The patient's side of a powered knee needs a cover, but the thigh cuff must be bolted through it to the bracket behind. Measured in mm from the knee axis at the lever's mid-plane, with x rear, y up the thigh and z outward:
- The cuff stands on four steel spacers, Ø12, from z −28 to the bracket at z −20, at x ±21, y 105 and 140. All cuff load must go through them and none through the cover.
- A fixed bridge with its face at z −25 has M4 threads at (0, −20) and (0, 22).
- The outer cover starts at z 0: radius 51, box x ±39 to y 186.
- A Ø32 link leaves at the top, centred on x 0, z 0.
- A Ø3 lead enters the seam at the rear, y 78.
- The lever, 32 × 10, swings 2° forward and 112° back, plus 3°. Keep 12 mm fingers out beside it and leave 25 mm past each end.
- Yearly need: 60. Indoors, wiped clean.

No cuff load may reach the cover, so the spacers pass through it freely. Each runs in a 12.4 mm bore with a 16 mm collar round it, which keeps the spacer upright while the cuff is screwed on. The collars end 1 mm short of the bracket, so they can never take the clamping force.

Round the knee axis the cover's face lies at z −28. Its 3 mm wall rests on the bridge at z −25 and is held there by two M4 screws. The cuff covers the face from y 84 to 172. If the face were flush with the spacers there too, the cuff would lie on it with no gap, and paint, or a wall printed a few tenths too thick, would take load from it. So the face is sunk by 1 mm, to z −27, from y 80 to the top; 2 mm of wall remains there. A wall 0.3 mm too thick and 0.1 mm of paint still leave 0.6 mm for the print's warp and the cuff's bending.

The rim follows the outer cover's outline and leaves a 0.5 mm seam. Three openings are cut into that edge: half of the link's hole with 0.5 mm play, a 3 mm groove that grips the lead, and a share of the lever's slot, 5.3 mm deep to z −5.8, ending 25 mm past the lever's last positions.

Collars and dish come out as one piece in powder-printed PA12, with 2.5 mm side walls, painted, and without tooling for only 60 a year.

CAD program (build123d, mm):

```python
"""Left knee inner cover."""

import math
from build123d import *

KNEE_RANGE = (-2, 112)
OVERRUN = 3
LINK_SLEEVE = 32
SOCKET = 32
CUFF_HOLES = [(x, y) for x in (-21, 21) for y in (105, 140)]
CUFF_SPACER_D = 12
CUFF_LOW = 84  # the cuff's lower edge
CUFF_GAP = 1  # from the cuff to the cover's face
BLOCK_IN = -20
INNER_COVER_HOLES = [(0, -20), (0, 22)]
WALL = 2.5
COVER_IN = -28
BARREL_R = 51
BOX_HALF = 39
SEAM = 0.5
SLOT_HALF = 5.8
HIP_R = 70
KNEE_BOX_TOP = 186
FINGER = 25
SOLE_LEAD_Y = 78
X, Y, Z = Vector(1, 0, 0), Vector(0, 1, 0), Vector(0, 0, 1)
UP = (Align.CENTER, Align.CENTER, Align.MIN)
CUT = Mode.SUBTRACT
CLEAR = {3: 3.4, 4: 4.5, 5: 5.5, 6: 6.6, 8: 9}


def level(points, z):
    return [(x, y, z) for x, y in points]


def rod(spots, along, d, length, mode=Mode.ADD):
    with Locations(*[Plane(p, z_dir=along) for p in spots]):
        Cylinder(d / 2, length, align=UP, mode=mode)


def prism(sketch, start, end, plane=Plane.XY, mode=Mode.ADD):
    extrude(plane.offset(start) * sketch, amount=end - start, dir=plane.z_dir, mode=mode)


def shape(points, radius=0):
    """A polygon with rounded corners; a corner may carry its own radius as a third number."""
    with BuildSketch() as s:
        with BuildLine():
            Polyline([p[:2] for p in points], close=True)
        make_face()
        for p in points:
            if r := (p[2] if len(p) > 2 else radius):
                fillet(s.vertices().sort_by_distance((*p[:2], 0))[0], r)
    return s.sketch


def panel(x0, x1, y0, y1, radius=0):
    return shape([(x0, y0), (x1, y0), (x1, y1), (x0, y1)], radius)


def fan(start, end, half, reach=200):
    """What a bar of width 2 x half along +y sweeps between two angles, counted toward -x."""
    spoke = lambda a, x, y: tuple(Vector(x, y).rotate(Axis.Z, a))[:2]
    middle = (start + end) / 2
    apex = spoke(middle, 0, -half / math.sin(math.radians(end - start) / 2))
    return shape([apex, spoke(start, half, reach), spoke(middle, 0, 2 * reach), spoke(end, -half, reach)])


def outline_of(inset, radius, corners=None, corner_r=6):
    """A cover's side view: a circle round the axis, with a box on it."""
    with BuildSketch() as s:
        Circle(radius - inset)
        if corners:
            add(shape([(x - math.copysign(inset, x), y - inset if y > 50 else y + inset * (y > 0)) + ((corner_r - inset,) if y > 0 else ()) for x, y in corners]))
    return s.sketch


def shell_of(steps, closed_in):
    """Hollow body from (radius, box corners, start, end) steps; closed_in: the wall is at the inner end, else at each outer end."""
    with BuildPart() as p:
        for radius, corners, start, end in steps:
            with BuildPart() as step:
                prism(outline_of(0, radius, corners), start, end)
                fillet(step.faces().sort_by(Axis.Z)[0 if closed_in else -1].edges(), 2)
        for radius, corners, start, end in steps:
            prism(outline_of(WALL, radius, corners), start + 3 * closed_in, end - WALL * (not closed_in), mode=CUT)
    return p.part


def box_corners(half, top, foot=None):
    return [(-(foot or half), 0), (foot or half, 0), (half, top), (-half, top)]


def lever_slot(forward, backward):
    start, end = 180 - forward - OVERRUN, 180 + backward + OVERRUN
    with BuildSketch() as slot:
        add(fan(start, end, SOCKET / 2))
        add(Rot(0, 0, start) * panel(0, SOCKET / 2 + FINGER, 0, 2 * HIP_R))
        add(Rot(0, 0, end) * panel(-SOCKET / 2 - FINGER, 0, 0, 2 * HIP_R))
    prism(slot.sketch, -SLOT_HALF, SLOT_HALF, mode=CUT)


def handed(s):
    if s < 0:
        mirror(about=Plane.YZ, mode=Mode.REPLACE)


s = 1

with BuildPart() as p:
    add(shell_of([(BARREL_R, box_corners(BOX_HALF, KNEE_BOX_TOP), COVER_IN, -SEAM)], True))
    rod(level(CUFF_HOLES, COVER_IN + 1), Z, CUFF_SPACER_D + 4, BLOCK_IN - COVER_IN - 2)  # they guide the cuff's spacers, and end short of the bracket
    rod(level(CUFF_HOLES, COVER_IN), Z, CUFF_SPACER_D + 0.4, BLOCK_IN - COVER_IN, CUT)
    prism(panel(-BARREL_R, BARREL_R, CUFF_LOW - 4, KNEE_BOX_TOP + 1), COVER_IN - 1, COVER_IN + CUFF_GAP, mode=CUT)  # sinks the face, so that the cuff bears on its spacers alone
    lever_slot(-KNEE_RANGE[0], KNEE_RANGE[1])
    rod([(0, KNEE_BOX_TOP - 5, 0)], Y, LINK_SLEEVE + 1, 6, CUT)
    rod([(BOX_HALF - 5, SOLE_LEAD_Y, -SEAM / 2)], X, 3, 6, CUT)  # grips the sole's lead in the seam
    rod(level(INNER_COVER_HOLES, COVER_IN), Z, CLEAR[4], 3, CUT)
    handed(s)

result = p.part
```
